Wheel for the main track of a rescue robot. The track is a 10B-1 roller chain with rubber cleats, running round two equal wheels.

Requirements:
- Chain: pitch 15.875 mm, rollers 10.16 mm, 9.65 mm between the inner plates.
- The axle is 137 mm above the ground, and the cleats stand 28.2 mm out from the chain's pitch line.
- It mounts on a hub with a 53.95 mm pilot, 10 mm long, against an 84 mm flange with six M6 threads on a 70 mm circle. Screws enter from the outer side.
- Peak torque is 90 N m, either way.
- Mud and grit get into the chain.
- Eight a year, and every gram counts: the robot is over its weight.

The cleats fix the pitch radius at 137 - 28.2 = 108.8 mm. With this chain, 43 teeth give 108.7 mm.

Steel would wear longer in grit but weighs nearly three times as much, so I choose 7075, the harder of the usual aluminium plates. At 8 mm thick the teeth have 0.8 mm of play on each side between the chain's plates.

Six windows lighten the disc. They leave a 90 mm hub, six spokes 10 mm wide and a rim about 11 mm deep below the tooth roots. At 90 N m each spoke takes 162 N at the rim; even as a plain cantilever 48 mm long it sees 58 MPa. Corners are rounded at 10 mm.

Everything is flat, so teeth, windows, 54 mm bore and bolt holes are milled from plate in one set-up, which keeps the teeth true to the bore.

The model, in build123d:

```python
"""Main sprocket."""

from collections import namedtuple
from math import cos, pi, radians, sin
from build123d import *

CLEARANCE_D = {2: 2.4, 2.5: 2.9, 3: 3.4, 4: 4.5, 5: 5.5, 6: 6.6}
COUNTERBORE_D = {2: 4.5, 2.5: 5.5, 3: 6.5, 4: 7.5, 5: 9.5, 6: 11}
LEAD_IN = 0.5
Chain = namedtuple("Chain", "pitch roller inside plate height pin tooth")
TRACK_CHAIN = Chain(15.875, 10.16, 9.65, 1.5, 14, 5, 8)  # ISO 606 10B-1
ROOT_TEETH = 43
MAIN_BOLTS = 70


def polar(r, angle):
    return r * cos(radians(angle)), r * sin(radians(angle))


def circle_of(count, d, start=0):
    return [polar(d / 2, start + k * 360 / count) for k in range(count)]


def on(way, level, spots=((0, 0),)):
    """Places on the face that looks toward way ("+Z", "-X", ...); a spot is the other two coordinates, in the order x, y, z."""
    axis = "XYZ".index(way[1])
    normal = [int(way[0] + "1") * (k == axis) for k in range(3)]
    return [Plane((*spot[:axis], level, *spot[axis:]), z_dir=normal).location for spot in spots]


def spun(profile):
    """The solid of a closed (radius, z) profile."""
    return Solid.revolve(Face(Wire.make_polygon([(r, 0, z) for r, z in profile])), 360, Axis.Z)


def sink(places, *profile):
    tool = spun([(0, 0), *((r, -depth) for r, depth in profile), (0, -profile[-1][1])] if profile[-1][0] else [(0, 0), *((r, -depth) for r, depth in profile)])
    add([place * tool for place in places], mode=Mode.SUBTRACT)


def seat(places, d, depth):
    """A bore that fits, with its lead-in."""
    sink(places, (d / 2 + LEAD_IN, 0), (d / 2, LEAD_IN), (d / 2, depth))


def clearance(places, size, depth, counterbore=0):
    r, head = CLEARANCE_D[size] / 2, COUNTERBORE_D[size] / 2
    sink(places, *(((head, 0), (head, counterbore)) if counterbore else ()), (r, counterbore), (r, depth))


def all_round(tooth, teeth):
    """The face within so many copies of one tooth's line."""
    face = Face(Wire([edge.rotate(Axis.Z, k * 360 / teeth) for k in range(teeth) for edge in tooth.edges()]))
    return Sketch([face if face.normal_at().Z > 0 else -face])


def pitch_radius(chain, teeth):
    return chain.pitch / 2 / sin(pi / teeth)


def sprocket_outline(chain, teeth):
    """A roller's seat lies on +x."""
    r, seat_r = pitch_radius(chain, teeth), chain.roller / 2 + 0.1
    flank, tip = polar(seat_r, 115), (0.42 * chain.roller, 0.42 * chain.pitch)
    at = lambda k, out, side: Vector(r + out, side).rotate(Axis.Z, k * 360 / teeth)
    with BuildLine(mode=Mode.PRIVATE) as tooth:
        ThreePointArc(at(0, flank[0], -flank[1]), at(0, -seat_r, 0), at(0, *flank))
        Polyline(at(0, *flank), at(0, *tip), at(1, tip[0], -tip[1]), at(1, flank[0], -flank[1]))
    return all_round(tooth, teeth)


teeth = ROOT_TEETH
spokes = 6
spoke_w = 10
corner = 10
hub_d = 90
bore_d = 54
bolts = MAIN_BOLTS
size = 6

rim = pitch_radius(TRACK_CHAIN, teeth) - 16
with BuildSketch() as windows:
    Circle(rim)
    Circle(hub_d / 2, mode=Mode.SUBTRACT)
    with PolarLocations(0, spokes, 15):
        Rectangle(rim + 1, spoke_w, align=(Align.MIN, Align.CENTER), mode=Mode.SUBTRACT)
    fillet(windows.vertices(), corner)
with BuildPart() as sprocket:
    extrude(sprocket_outline(TRACK_CHAIN, teeth), amount=TRACK_CHAIN.tooth)
    extrude(windows.sketch, amount=TRACK_CHAIN.tooth, mode=Mode.SUBTRACT)
    seat(on("-Z", 0), bore_d, TRACK_CHAIN.tooth)
    clearance(on("+Z", TRACK_CHAIN.tooth, circle_of(6, bolts)), size, TRACK_CHAIN.tooth)

result = sprocket.part
```
